Behind an opening in a drone's tail wall are a USB-C socket and a memory card. They need a cover against spray and soot that the user opens with gloved fingers and can't lose. Datum: the opening's centre, on the wall's outer face.

- The opening is 28 × 12 mm with 2 mm corners, in a wall 1.4 mm thick.
- Behind a lip 0.8 mm thick, it widens to 29 × 13 mm.
- The socket's face stands 1.6 mm behind the wall's outer face.
- A 3 mm hole goes through the wall 17 mm below the centre, with 3.6 mm of depth from the outer face.
- It is opened after most flights.
- 100 a year are wanted.

Only 1.6 mm of depth is free, so the cover has to grip the wall itself. A bead of 29 × 13 mm snaps behind the lip, and the plug ends 1.4 mm deep, just short of the socket. The neck is 0.3 mm larger than the opening, so it seals by a light squeeze. A 1.2 mm rim overlaps the wall by 1.5 mm all round.

Silicone stretches enough for the bead to pass the lip, and to leave a simple mould that parts under the rim. The back is hollowed by a 26 × 10 mm recess, so the edge can fold inward.

A tab 8 mm high at one end gives a glove something to peel by. A strap 3 mm wide leads down to a stud, whose 4.4 mm barb is pushed through the 3 mm hole. The stud reaches 3 mm deep. Strap, stud and cap are one moulding.

CAD program (build123d, mm):

```python
"""Port plug. A dust cap over the USB-C socket and the memory card, with a tab to peel it by and a tether; its bead snaps behind the lip.
It is drawn lying down: Z = 0 is the wall's outer face, +Z points out of the wall, and +Y is up on the drone."""

from build123d import *

ORIGIN = Vector()
UP = Vector(0, 0, 1)
CUT = Mode.SUBTRACT
SQUEEZE = 0.6  # the neck is larger than the opening by half of this
WALL = 1.4
PORT_W = 28
PORT_H = 12
PORT_LIP = 0.8
PORT_BEAD = 0.5
PORT_TAB, TETHER_L, TETHER_STUD = 8, 17, 3


def turned(profile, at=ORIGIN, toward=UP, mode=Mode.ADD):
    """A profile of (radius, height) points, revolved about a line."""
    frame = Plane(Vector(at), z_dir=Vector(toward))
    with BuildSketch(Plane(frame.origin, x_dir=frame.x_dir, z_dir=-frame.y_dir)) as section:
        Polygon(*profile, align=None)
    revolve(section.sketch, Axis(frame.origin, frame.z_dir), mode=mode)


def block(x0, x1, y0, y1, z0, z1, mode=Mode.ADD):
    with Locations(((x0 + x1) / 2, (y0 + y1) / 2, (z0 + z1) / 2)):
        Box(abs(x1 - x0), abs(y1 - y0), abs(z1 - z0), mode=mode)


with BuildPart() as part:
    for z, height, over in ((0, 1.2, 3), (0, -PORT_LIP, SQUEEZE / 2), (-PORT_LIP, PORT_LIP - WALL, 2 * PORT_BEAD)):
        with BuildSketch(Plane.XY.offset(z)):
            RectangleRounded(PORT_W + over, PORT_H + over, 2 + over / 2)
        extrude(amount=height)
    chamfer(part.edges().group_by(Axis.Z)[0], 0.3)
    with BuildSketch():
        RectangleRounded(PORT_W - 2, PORT_H - 2, 1)
    extrude(amount=-WALL, mode=CUT)
    with BuildSketch(Plane.XY.offset(1.2)):
        with Locations((PORT_W / 2 - 1, 0)):
            SlotOverall(PORT_H - 2, 2, rotation=90)
    extrude(amount=PORT_TAB)
    block(-1.5, 1.5, -PORT_H / 2, -TETHER_L, 0, 1)
    r = TETHER_STUD / 2 + 0.1
    turned([(0, -WALL - 1.6), (r - 0.6, -WALL - 1.6), (r + 0.6, -WALL - 0.3), (r + 0.6, -WALL), (r, -WALL), (r, 0), (r + 1.2, 0), (r + 1.2, 1), (0, 1)], (0, -TETHER_L, 0))

result = part.part
```
